A school microscope is lit from below by an LED in its base. This part stands over the LED and holds the lens that gathers its light. Heights are from the base's deck, on the optical axis.
- Deck: flat round land 37.5 mm across, with two 3.4 mm holes 12 mm either side of the axis, reached from below. The metal there is 4 mm thick.
- LED: 5 mm, its dome rising to 3.6 mm.
- Lens: glass, 20 mm across, flat underneath, rim 1.6 mm thick, domed on top. Its flat face sits at 21.2 mm, which puts the LED near its focus.
- The lens needs at least 17 mm of clear opening.
- Stray light must not leak out sideways.
- Indoor use, knocks from hands, no steady load.
- 20,000 a year.

This is a small opaque cup at a moulding quantity, so I make it in black ABS. It is 36 mm across at the foot, which stays on the 37.5 mm land, and 23 mm high. The sides lean 5 degrees inside and out, which frees it from the tool and keeps the wall at 2 mm.

The lens drops into a seat 20.1 mm wide and 1.8 mm deep, so its flat face lies at 21.2 mm and its rim 0.2 mm below the top. The opening beneath is about 17.4 mm and leaves a ledge 1.3 mm wide to glue to.

Two posts hang from the roof over the deck's holes, each tied to the wall by a rib. They have plain 2.35 mm holes, 12 mm deep, for 2.9 mm tapping screws. A 13 mm screw through the 4 mm deck bites 9 mm, so no inserts are needed. The posts stand just outside the opening and do not shade the lens.

CAD program (FreeCAD, mm):

```python
"""Lamp housing."""

from math import radians, tan

import FreeCAD as App
import Part
from FreeCAD import Vector

LAMP_D = 36
LAMP_H = 23
LAMP_SCREW_Y = 12


def boss(x, y, d, z0, z1, draft):
    height = abs(z1 - z0)
    end = d - 2 * height * tan(radians(draft))
    direction = Vector(0, 0, 1 if z1 > z0 else -1)
    return Part.makeCone(d / 2, end / 2, height, Vector(x, y, z0), direction)


housing = boss(0, 0, LAMP_D, 0, LAMP_H, 5)
top_edges = [e for e in housing.Edges if e.BoundBox.ZMin > LAMP_H - 0.01]
housing = housing.makeFillet(1.5, top_edges)
housing = housing.cut(boss(0, 0, LAMP_D - 4, 0, LAMP_H - 3.5, 5))

# rib, drafted along the wedge's Y axis, then turned to point down
rib_h = LAMP_H - 3.5
rib_x = 2.4 / 2
rib_y = 0.3 * LAMP_SCREW_Y / 2
inset = rib_h * tan(radians(0.5))
rib = Part.makeWedge(
    -rib_x, 0, -rib_y, -rib_y + inset, -rib_x + inset,
    rib_x, rib_h, rib_y, rib_y - inset, rib_x - inset,
).rotated(Vector(0, 0, 0), Vector(1, 0, 0), -90)

for y in (-LAMP_SCREW_Y, LAMP_SCREW_Y):
    housing = (
        housing.fuse(boss(0, y, 6.2, LAMP_H - 3.5, 0, 0.5))
        .fuse(rib.translated(Vector(0, 1.15 * y, LAMP_H - 3.5)))
        .cut(boss(0, y, 2.35, 0, 12, 0.5))
    )

housing = housing.cut(boss(0, 0, 17.5, LAMP_H - 3.5, LAMP_H, 1))

# seat of the collector lens
seat = Part.makeCylinder(20.1 / 2, 1.8, Vector(0, 0, LAMP_H - 1.8))
housing = housing.cut(seat)

result = housing.removeSplitter()
Part.show(result)
```
